An equipment shelf in the stern of a survey boat needs a support on each side, standing on the hull's bottom. All sizes are in mm from the stern (x), the centreline (y) and the boat's lowest point (z).

- The shelf's underside is level at z = 92, from x = 96 to x = 250.
- A bulkhead's aft face at x = 250 closes the forward end.
- The support stands at y = 90. The hull's inner face there is at z of about 41 along the whole length, and rises outboard by 7.5 degrees.
- Shelf, hull and bulkhead are plastic, and all three are bonded to it.
- The equipment weighs 1.3 kg. At 3 g each support takes about 20 N.
- The bay may be damp. Keep the mass low.
- 300 are needed a year, two a boat.

With only 20 N to carry, the support needs height and glue length more than strength. A 3 mm ABS panel, laser cut and stood on edge, gives both and bonds to its neighbours.

It is 154 mm long and nearly 51 mm high. The hull's bottom doesn't rise along this stretch, so the lower edge is straight and the panel is a plain rectangle. I set that edge by the outboard face, where the hull is higher, and leave 0.15 mm for glue.

Two slots of 56 x 24 mm take away 31% of the area. They leave 16 mm between them and about 13 mm all round, so the bonded edges stay whole. The post between the slots has 16 x 3 mm; even with the whole 20 N on it, the stress is 0.4 MPa.

The part in CadQuery (millimetres):

```python
"""Bearer. It lies flat: its x is the boat's x, its y the boat's z."""

import math
import cadquery as cq

HULL_WALL = 3
DEADRISE = 7.5
KEEL_AFT = 26
BOTTOM = [(0, KEEL_AFT, DEADRISE), (280, KEEL_AFT, DEADRISE), (400, 22, 9.5), (580, 12, 14), (740, 6, 21), (860, 4, 29), (905, 6, 32),
          (938, 19, 33), (978, 66, 30), (1018, 112, 24), (1060, 140, 14)]  # x, height of the keel, deadrise
BOND = 0.15  # least glue line of the bonded pieces; the adhesive fills gaps and is run into a fillet
PANEL_T = 3
AFT_BULKHEAD = 250
SHELF_AFT = 96
SHELF_Z = 92
BEARER_Y = 90


def tan(degrees):
    return math.tan(math.radians(degrees))


def through(rows, x):
    """The row at x, on curves through the given rows that never overshoot them."""
    k = max(i for i in range(len(rows) - 1) if rows[i][0] <= max(x, 0))
    step, row = rows[k + 1][0] - rows[k][0], []
    t = (x - rows[k][0]) / step
    for i in range(1, len(rows[0])):
        rates = [(b[i] - a[i]) / (b[0] - a[0]) for a, b in zip(rows, rows[1:])]
        slopes = [rates[0], *(2 * p * q / (p + q) if p * q > 0 else 0 for p, q in zip(rates, rates[1:])), rates[-1]]
        row.append((1 - t) ** 2 * ((1 + 2 * t) * rows[k][i] + t * step * slopes[k]) + t * t * ((3 - 2 * t) * rows[k + 1][i] + (t - 1) * step * slopes[k + 1]))
    return row


def bottom_z(x, y, depth=0):
    """Height of the bottom's flank, depth under the outer skin."""
    def z(at):
        keel, deadrise = through(BOTTOM, at)
        return keel + abs(y) * tan(deadrise)
    return z(x) + depth * math.hypot(1, tan(through(BOTTOM, x)[1]), z(x + 0.5) - z(x - 0.5))


low = bottom_z(SHELF_AFT, BEARER_Y + PANEL_T / 2, HULL_WALL + BOND)

result = (
    cq.Workplane("XY", origin=((SHELF_AFT + AFT_BULKHEAD) / 2, (low + SHELF_Z) / 2, 0))
    .rect(AFT_BULKHEAD - SHELF_AFT, SHELF_Z - low)
    .rarray(72, 1, 2, 1)
    .slot2D(56, 24)
    .extrude(PANEL_T)
)
```
